- Front support of a 5 kg floor robot: it rolls in a swivelling fork and carries up to 15 N.
- Datum: the axle, level and 11 mm above the floor, 5 mm behind the swivel axis.
- Axle: a fixed steel pin, 3.0 mm in diameter.
- The fork's cheeks stand 14.8 mm apart at the axle and close in to 14.5 mm at 11 mm above it. Its round shell leaves 11.6 mm behind the axle in the middle, but 10.1 mm at 6.8 mm to either side. A boss leaves 12.2 mm above the axle.
- Speed 0.3 m/s, with frequent turns on the spot.
- Hair, grit and damp floors; nobody will oil it. It must not mark wood.
- 200,000 a year.

With the axle 11 mm up, the radius has to be 11 mm. What remains open is the shape of the tread and how it runs on the pin.

I choose acetal, which runs dry on steel and hardly swells on wet floors. The bore is 3.2 mm and the hub 14 mm long, so 15 N gives 15 / (3 × 14) = 0.36 MPa. At 0.3 m/s the pin's surface slides at 0.04 m/s, which is light duty.

The tread is a barrel, falling from 11 mm radius in the middle to 9.4 mm at its ends. It touches the floor near its centre and scrubs little when the fork swivels.

A solid barrel would sink as it cools. Rim and hub are therefore joined by a 2 mm web in the middle, open to both sides. The injection mould parts at the crown, and the barrel's own curve drafts the tread.

The model, in build123d:

```python
"""Caster roller. The axle, level in the robot, stands upright here on z; the origin is on it, at the middle of the tread."""

from build123d import *

CASTER_R = 11

with BuildPart() as roller:
    with BuildSketch(Plane.XZ):
        with BuildLine():
            ThreePointArc((CASTER_R - 1.6, -6.8), (CASTER_R, 0), (CASTER_R - 1.6, 6.8))
            side = [(CASTER_R - 3.2, 6.8), (CASTER_R - 3.4, 1), (3.6, 1), (3.4, 7), (1.6, 7)]
            Polyline((CASTER_R - 1.6, 6.8), *side, *[(x, -z) for x, z in side[::-1]], (CASTER_R - 1.6, -6.8))
        make_face()
    revolve(axis=Axis.Z)

result = roller.part
```
